A pair of levers works each pole of a vacuum breaker through a compressed spring. This part passes the levers' lift to the spring. Heights are from the axis on which the levers act, with the breaker shut.

- Levers: two plates 8 mm thick with 41 mm between them, each with a slot 16.2 mm wide. They swing 6.3° to either side of level and lift this part 22 mm.
- Spring: 40 mm outside, 24 mm inside, its lower end 12 mm above the axis. It presses down with 3.3 kN.
- A 16 mm screw shank runs upright through the spring and this part, which slides on it. The screw's head, 24 mm across, lies 16 mm below the axis.
- After the contacts meet, the part must still slide 4 mm along the shank. On opening, it pulls on the head.
- Indoors, 900 a year (three per breaker).

The part needs a seat for the spring, a guide for the screw and two pivots for the levers. A single block with its pins and a collar milled on does all three, with no pins to press in or lose.

The body is 40 mm square, as wide as the spring, and leaves 0.5 mm to each lever. It is 24 mm high, from the spring's end at +12 to −12 mm, so 4 mm stay free above the screw's head for the extra travel.

A flat top alone wouldn't centre the spring. That has 4 mm of play round the shank but only 0.5 mm to the levers, which reach up beside it to about +38 mm, so it could shift and rub on them. A low collar would hold only the lower end: the seat above the spring is flat, so the spring could still lean on the levers. The collar is therefore 30 mm high and ends at +42 mm, above the levers. It is 23.5 mm across, which with the play on the shank leaves the spring 0.25 + 0.05 = 0.3 mm each way. The spring is 72 mm long with the breaker shut, so the collar ends 72 − 30 = 42 mm below the upper seat and never takes the load.

The spring can't go in first: it is set on the collar and goes in together with this part. With the levers down and the contact held up, there is 72 + 22 = 94 mm of room for its free length of 85 mm.

The pins are 16 mm across, with 0.2 mm of play in the slots, and 10 mm long, so they pass right through the 8 mm levers. Each takes 1,650 N, 4.5 mm from the body: 1,650 × 4.5 / 402 = 18 MPa.

The hole is reamed to 16.1 mm to slide on the shank, and guides over 24 + 30 = 54 mm. C45 is harder than mild steel, which suits surfaces that rub. Tumbling takes off the milled edges before zinc plating.

CAD program (OpenSCAD, mm):

```openscad
// Trunnion.

$fn = 96;

TRUNNION_H = 24;
TRUNNION_W = 40;
TRUNNION_PIN = [16, 10];    // diameter, length
COLLAR = [23.5, 30];        // diameter, height above the block
BORE_D = 16.1;
eps = 0.01;

difference() {
    union() {
        cube([TRUNNION_W, TRUNNION_W, TRUNNION_H], center = true);

        // both pins, as one bar through the block
        rotate([90, 0, 0])
            cylinder(d = TRUNNION_PIN[0], h = TRUNNION_W + 2 * TRUNNION_PIN[1], center = true);

        // collar inside the spring, from the block's middle to above the levers
        cylinder(d = COLLAR[0], h = TRUNNION_H / 2 + COLLAR[1]);
    }

    // bore for the shank, through block and collar
    translate([0, 0, -TRUNNION_H / 2 - eps])
        cylinder(d = BORE_D, h = TRUNNION_H + COLLAR[1] + 2 * eps);
}
```
